Design the piece that turns a motor's rotation into a circular motion of 1.5 mm radius for a shaking platform, at up to 3,000 rpm. 3,000 are needed a year.

Heights are from the top of the chassis plate, on the motor's axis.

- Motor shaft: 10 mm, from a shoulder at -5 up to +8, with a flat 4.5 mm from the axis on the side of the throw. The plate's hole round it is 30 mm.
- Platform bearing: 608 (bore 8, width 7, inner ring 12.5 mm outside), lower face at +14. Other parts set its height, which scatters by up to 1 mm each way; this piece must not hold it up or down. It pulls sideways with 281 N.
- Balance weight: 10 mm thick, bore 22 mm, from +1 to +11, with a 5.3 mm cross hole at +6 on the side of the throw. It pulls with 493 N, away from the throw, and must keep its angle.

Hub and crank pin are one piece of C45, turned from bar. The hub and its bore come first; the pin is then turned in soft jaws bored 1.5 mm off centre, so the throw comes from the tooling.

The pin is 7.98 mm, a sliding fit in the bearing, and its journal is 9 mm long for a 7 mm ring: 1 mm of travel each way. The 11.5 mm collar below can touch the inner ring only. With the bearing at its highest, 281 N acts 5.5 mm above the collar, which gives about 32 MPa at the pin's root. An M4 thread in its end takes a retaining screw.

The hub is 21.97 mm for the weight's bore, with a 24 mm flange at +11 as its stop. It sits on the shaft's shoulder. An M5 cross thread at +6 lets a set screw press on the flat and reach out into the weight as a key.

The part in FreeCAD (millimetres):

```python
"""Eccentric."""

import math
import FreeCAD as App
import Part
from FreeCAD import Vector

THROW = 1.5  # 3 mm orbit; the pin is offset towards -y
BEARING_W = 7
JOURNAL_D = 7.98
COLLAR_D = 11.5
COLLAR_H = 1
CRANK_H = 14
END_PLAY = 1
SHAFT_D = 10
HUB_D, HUB_FLANGE, HUB_DROP, HUB_BORE, SET_Z = 21.97, 24, 5, 14, 6  # HUB_DROP down and SET_Z up from the top of the chassis plate, HUB_BORE up from the hub's lower end
WEIGHT_T = 10
PITCH = {3: 0.5, 4: 0.7, 5: 0.8, 6: 1}
M4_THREAD = 8


def tan(degrees):
    return math.tan(math.radians(degrees))


def turned(points):
    """A solid of revolution about the z axis, from the (radius, z) corners of its profile."""
    corners = [Vector(r, 0, z) for r, z in points]
    profile = Part.Face(Part.makePolygon(corners + corners[:1]))
    return profile.revolve(Vector(0, 0, 0), Vector(0, 0, 1), 360)


def tapped(d, depth):
    """A blind thread from z = 0 down, with the drilled hole 1.6 pitches deeper and the drill's point."""
    core, end = (d - PITCH[d]) / 2, depth + 1.6 * PITCH[d]
    return turned([(0, 0), (0, -end - core * tan(31)), (core, -end), (core, -depth), (d / 2, -depth), (d / 2, 0)])


def journal(length):
    """A collar for a bearing's inner ring, with its face on z = 0, and the journal above it."""
    pin = Part.makeCylinder(JOURNAL_D / 2, length)
    pin = pin.makeChamfer(0.3, [e for e in pin.Edges if abs(e.CenterOfMass.z - length) < 1e-6])
    collar = Part.makeCylinder(COLLAR_D / 2, COLLAR_H, Vector(0, 0, -COLLAR_H))
    return pin.fuse(collar).removeSplitter()


shoulder, top, bore = SET_Z + WEIGHT_T / 2, CRANK_H - END_PLAY - COLLAR_H, HUB_BORE - HUB_DROP
hub = turned([(SHAFT_D / 2, -HUB_DROP), (HUB_D / 2 - 0.5, -HUB_DROP), (HUB_D / 2, 1 - HUB_DROP), (HUB_D / 2, shoulder), (HUB_FLANGE / 2, shoulder), (HUB_FLANGE / 2, top),
              (0, top), (0, bore + SHAFT_D / 2 * tan(20)), (SHAFT_D / 2, bore)])
hub = hub.fuse(journal(BEARING_W + 2 * END_PLAY).translated(Vector(0, -THROW, CRANK_H - END_PLAY))).removeSplitter()
hub = hub.cut(tapped(4, M4_THREAD).translated(Vector(0, -THROW, CRANK_H + BEARING_W + END_PLAY)))
hub = hub.cut(Part.makeCylinder(2.5, HUB_D, Vector(0, 0, SET_Z), Vector(0, -1, 0)))

result = hub.removeSplitter()
Part.show(result)
```
